Inside a mains test instrument, a control board and the front panel above it need support near both ends. One bracket design serves both, so 4,000 a year.

Datum: the tops of two floor bosses, midway between them; y runs along their line. The bosses are at y = ±7 and accept 2.9 mm tapping screws with 5.5 mm heads, driven from above. The board's underside is 43.4 mm up. Its two fixing points are at y = ±36, where M3 standoffs with 6 mm studs pass through the 1.6 mm board.

A 100 N push on a button, 72 mm from the instrument's middle and level with a fixing point 95 mm out, puts about 100 × 72/95 = 76 N on that point and the rest on a support at the middle. A fall pulls upward instead.

Keep within 7.5 mm of the line of bosses. The main wall fittings start at y = ±20; beyond ±23 they reach up to 31.5 mm, and beyond ±27 up to 33.3 mm. Higher up, an M3 screw at y = ±21, 39.2 mm up, comes within 4.3 mm of the line of bosses, and its nut, 5.5 mm across flats, within 5.8 mm. From ±43 outward an earth terminal reaches up to 43 mm. Mains wiring is close by, so the part must not feed a flame.

Wall fittings block the space under the fixing points, so the bracket is a central tower with two arms. The tower is 12 × 28 mm at the top and hollow with 2 mm walls. The floor screws drop down inside it, where 6.9 mm of width at the bottom passes their 5.5 mm heads.

Each arm carries its fixing point 22 mm beyond the tower. As a plain plate, 10 mm wide and 2 mm thick, it would see 76 × 22/(10 × 2²/6) = 250 MPa and break. A rib under it, 16 mm deep at the tower and 6 mm at the end, cures that. Even working alone, the rib sees 76 × 14/(1.9 × 12.1²/6) = 23 MPa at most, 14 mm from the fixing point. Its slope also passes over the main wall fittings. The arm, 5 mm to each side, clears the screw at y = ±21 by 0.7 mm above it, and the nut by 0.8 mm beside it.

Bosses 8.5 mm across and deep hold heat-set M3 inserts, since the standoffs must resist lifting in a fall.

Flame-retardant PC-ABS is stiff and tough enough. The part is injection moulded, parted at its top face, with draft on the tower inside and out.

The model, in FreeCAD:

```python
"""Bracket."""

import math

import FreeCAD as App
import Part
from FreeCAD import Vector

SIDES = (-1, 1)
PANEL_Z, PANEL_T = 74, 3
PANEL_SCREW_Y = 36
SPACER_H = 12
BOARD_T = 1.6
CONTROL_TOP = PANEL_Z - PANEL_T - SPACER_H
CONTROL_Z = CONTROL_TOP - BOARD_T
BOSS_Z = 14
BRACKET_HOLES, BRACKET_T, INSERT_BOSS, INSERT_HOLE = [(0, -7), (0, 7)], 2, 8.5, (1.92, 2.02)
UP = Vector(0, 0, 1)


def slot(y, r, z):
    """Slot along y, with its end centres at -y and y."""
    return Part.Wire([
        Part.makeCircle(r, Vector(0, y, z), UP, 0, 180),
        Part.makeLine(Vector(-r, y, z), Vector(-r, -y, z)),
        Part.makeCircle(r, Vector(0, -y, z), UP, 180, 360),
        Part.makeLine(Vector(r, -y, z), Vector(r, y, z)),
    ])


def rounded_rectangle(x, y, r, z):
    """Rectangle with corner radius r around the centres (+-x, +-y)."""
    return Part.Wire([
        Part.makeCircle(r, Vector(x, y, z), UP, 0, 90),
        Part.makeLine(Vector(x, y + r, z), Vector(-x, y + r, z)),
        Part.makeCircle(r, Vector(-x, y, z), UP, 90, 180),
        Part.makeLine(Vector(-x - r, y, z), Vector(-x - r, -y, z)),
        Part.makeCircle(r, Vector(-x, -y, z), UP, 180, 270),
        Part.makeLine(Vector(-x, -y - r, z), Vector(x, -y - r, z)),
        Part.makeCircle(r, Vector(x, -y, z), UP, 270, 360),
        Part.makeLine(Vector(x + r, -y, z), Vector(x + r, y, z)),
    ])


def rectangle(x, y, z):
    """Rectangle from (-x, -y) to (x, y)."""
    return Part.makePolygon([Vector(x, y, z), Vector(-x, y, z), Vector(-x, -y, z), Vector(x, -y, z), Vector(x, y, z)])


def inset(depth, taper):
    """How far a tapered wall moves in over a depth."""
    return depth * math.tan(math.radians(taper))


high = CONTROL_Z - BOSS_Z

arms = Part.makeLoft([
    slot(PANEL_SCREW_Y, 5, high),
    slot(PANEL_SCREW_Y, 5 - inset(BRACKET_T, 1), high - BRACKET_T),
], True, True)
post = Part.makeLoft([
    rounded_rectangle(2, 10, 4, high),
    rounded_rectangle(2, 10, 4 - inset(high, 0.75), 0),
], True, True)

# gusset under the arms
gusset_x = (BRACKET_T + 0.2) / 2
gusset_in = inset(16, 1)
gusset = Part.makeLoft([
    rectangle(gusset_x, PANEL_SCREW_Y, high),
    rectangle(gusset_x - gusset_in, PANEL_SCREW_Y - gusset_in, high - 16),
], True, True)
outline = [(-PANEL_SCREW_Y, high), (-PANEL_SCREW_Y, high - 6), (-13, high - 16), (13, high - 16), (PANEL_SCREW_Y, high - 6), (PANEL_SCREW_Y, high)]
side = Part.Face(Part.makePolygon([Vector(-BRACKET_T, y, z) for y, z in outline + outline[:1]]))
gusset = gusset.common(side.extrude(Vector(2 * BRACKET_T, 0, 0)))

pocket = Part.makeLoft([
    rounded_rectangle(2, 10, 2, high),
    rounded_rectangle(2, 10, 2 - inset(high - BRACKET_T, 0.75), BRACKET_T),
], True, True)

bosses, holes = [], []
for s in SIDES:
    base = Vector(0, s * PANEL_SCREW_Y, high - INSERT_BOSS)
    bosses.append(Part.makeCone(4.1, 4.25, INSERT_BOSS, base))
    holes.append(Part.makeCone(*INSERT_HOLE, INSERT_BOSS, base))
for x, y in BRACKET_HOLES:
    holes.append(Part.makeCylinder(1.6, BRACKET_T, Vector(x, y, 0)))

bracket = post.multiFuse([arms, gusset] + bosses)
bracket = bracket.cut([pocket] + holes).removeSplitter()

result = bracket
Part.show(result)
```
